- Drives a rubber track of a slope mower, one on each side: 600 a year.
- Track: 50 mm pitch, steel cords 4.5 mm outside its inner face, 32 mm thick over its lugs. Its drive pockets are 28 mm long, 15.7 mm wide and 11.5 mm deep.
- Datum: sprocket axis. A mudguard lies 139 mm above it.
- Hub: 50 mm spigot, with four M10 screws into the hub on an 84 mm circle.
- Torque: 114 N m rated, 228 N m peak, both ways, at up to 75 rpm.
- Runs in mud, sand and grit.

The mudguard decides the tooth count. Fourteen teeth would put the track's inner face at a radius of 106.9 mm and its lugs 0.1 mm from the guard. Thirteen give 13 × 50 / 2π − 4.5 = 99.0 mm and leave 8 mm.

Grit wears the teeth, so I choose 450 HB wear steel, 12.7 mm thick. That leaves 1.5 mm on each side in the pockets. The profile is flat and comes straight off the laser, so no tooth needs milling.

Teeth are 10 mm high, 1.5 mm short of the pocket floor, and taper to 12 mm at the tip so that they enter cleanly. At peak torque one tooth may carry 228 N m / 0.1035 m = 2.2 kN. Applied at the tip, that bends the 19.7 mm wide root to 27 MPa.

Eight 32 mm holes take out about 0.6 kg. The centre hole has 0.15 mm of play round the spigot.

CAD program (build123d, mm):

```python
"""Sprocket."""

import math
from build123d import *

HEAVY = 12.7  # 1/2 inch
CLEAR = {3: 3.4, 4: 4.5, 5: 5.5, 6: 6.6, 8: 9, 10: 11}  # ISO 273, medium
TRACK_PITCH = 50
CORD = 4.5  # pitch line, from the inner face
TEETH = 13
TOOTH_H = 10
SPROCKET_R = TEETH * TRACK_PITCH / (2 * math.pi) - CORD
SPROCKET_SPIGOT = 50
SPROCKET_PCD = 84


def polar(r, degrees, about=(0, 0)):
    return about[0] + r * math.cos(math.radians(degrees)), about[1] + r * math.sin(math.radians(degrees))


def ring_of(about, pcd, count=4, start=45):
    return [polar(pcd / 2, start + k * 360 / count, about) for k in range(count)]


def outline(points):
    """A face through (u, v) corners; (u, v, r) rounds that corner."""
    ends, edges = [], []
    for k, p in enumerate(points):
        a, b, c = (Vector(*q[:2]) for q in (points[k - 1], p, points[(k + 1) % len(points)]))
        if len(p) < 3 or not p[2]:
            ends.append((b, b))
            continue
        u, v = (a - b).normalized(), (c - b).normalized()
        half = math.radians(u.get_angle(v)) / 2
        ends.append((b + u * (p[2] / math.tan(half)), b + v * (p[2] / math.tan(half))))
        edges.append(Edge.make_three_point_arc(ends[-1][0], b + (u + v).normalized() * (p[2] / math.sin(half) - p[2]), ends[-1][1]))
    edges += [Edge.make_line(ends[k - 1][1], ends[k][0]) for k in range(len(ends)) if (ends[k - 1][1] - ends[k][0]).length > 1e-6]
    face = Face(Wire.combine(edges)[0])
    return face if face.normal_at().Z > 0 else -face


with BuildPart() as sprocket:
    with BuildSketch():
        Circle(SPROCKET_R)
        with PolarLocations(0, TEETH):
            add(outline([(SPROCKET_R - 3, -11), (SPROCKET_R + TOOTH_H, -6, 3), (SPROCKET_R + TOOTH_H, 6, 3), (SPROCKET_R - 3, 11)]))
        Circle(SPROCKET_SPIGOT / 2 + 0.15, mode=Mode.SUBTRACT)
        with Locations(*ring_of((0, 0), SPROCKET_PCD)):
            Circle(CLEAR[10] / 2, mode=Mode.SUBTRACT)
        with PolarLocations(69, 8, 22.5):
            Circle(16, mode=Mode.SUBTRACT)
    extrude(amount=HEAVY / 2, both=True)

result = sprocket.part
```
